- Function: carries a toy's propeller and its gear wheel, at up to 3,870 rpm and 0.16 mN m.
- Datum: the housing's nose face; distances run aft.
- It turns in plastic seats of 1.3 mm bore. The front one ends at 5.9 mm; the tail wall holds the other, at about 33 to 34 mm.
- The wheel is pressed on from the tail, with a bore for 1.2 mm. It is 2.2 mm long and its front face must stop at 6.6 mm.
- A nose cap grips the shaft from 0.9 mm aft to 4 mm ahead of the nose. A tail cap grips it from 34.8 to 38 mm.
- The propeller pulls forward, and the front seat's rear face must take this, with about 0.2 mm of float.
- Children tap the caps on, so the ends must lead in.
- Yearly need: 500,000.

The wheel needs a positive stop, and the propeller's pull needs a face to land on. One shoulder does both. It is 2 mm across and 0.5 mm long, from 6.1 to 6.6 mm aft of the nose, which leaves 0.2 mm to the front seat.

The rest is 1.2 mm wire, 42 mm long, with 0.1 mm of clearance in the seats. The wheel's bore is 0.04 mm tight on this wire, so it must be pressed along the tail for all of the 31 mm to the shoulder.

On smooth wire only that 0.04 mm would keep the wheel and the nose cap from slipping, and wear on the way along the tail and the scatter of moulded bores can use it up. So both sit on straight knurls, rolled to 1.25 mm across: from 7 to 8.6 mm aft of the nose under the wheel, and from 0.5 to 3.5 mm ahead of the nose under the cap. There the press is 0.09 mm, and the crests bite into the plastic. Both knurls lie clear of the seats.

Turning the shaft from 2 mm bar would cut away 64 per cent of the section over almost its whole length. Upsetting the shoulder from wire needs only 0.9 mm of extra length and one blow, which suits 500,000 a year. Stainless steel needs no plating.

Both ends have 0.15 mm chamfers to start the caps. The shoulder's front edge has the same chamfer, toward the seat.

CAD program (CadQuery, mm):

```python
"""Shaft."""

import math

import cadquery as cq

SHAFT_D, SHAFT_L, SHAFT_Y, SHAFT_CHAMFER = 1.2, 42, -4, 0.15
SEAT_END = 5.9
END_FLOAT = 0.2
SHOULDER_D, SHOULDER_L, SHOULDER_Y = 2, 0.5, SEAT_END + END_FLOAT  # upset on the shaft: it stops the gear and takes the propeller's pull
KNURLS_Y = [(-3.5, -0.5), (7, 8.6)]  # straight knurls under the nose cap and the gear, which goes on over the plain tail
KNURL_D, KNURL_GROOVES, KNURL_V = 1.25, 18, 0.1  # rolled: the metal from the V-grooves raises the crests


def shaft_profile():
    """(radius, height) from the tail to the nose: chamfered ends, and the shoulder with a lead-in toward the seat."""
    r, c, front = SHAFT_D / 2, SHAFT_CHAMFER, SHAFT_Y + SHAFT_L - SHOULDER_Y
    shoulder = [(r, front - SHOULDER_L), (SHOULDER_D / 2, front - SHOULDER_L), (SHOULDER_D / 2, front - c), (SHOULDER_D / 2 - c, front), (r, front)]
    return [(0, 0), (r - c, 0), (r, c), *shoulder, (r, SHAFT_L - c), (r - c, SHAFT_L), (0, SHAFT_L)]


shaft = cq.Workplane("XZ").polyline(shaft_profile()).close().revolve(360, (0, 0, 0), (0, 1, 0))
for front, rear in KNURLS_Y:
    start = cq.Workplane("XY", origin=(0, 0, SHAFT_Y + SHAFT_L - rear))
    crests = start.circle(KNURL_D / 2).extrude(rear - front)
    grooves = (
        start.polarArray(KNURL_D / 2, 0, 360, KNURL_GROOVES)
        .polygon(4, KNURL_V * math.sqrt(2))  # a corner points to the axis
        .extrude(rear - front)
    )
    shaft = shaft.union(crests).cut(grooves)

result = shaft
```
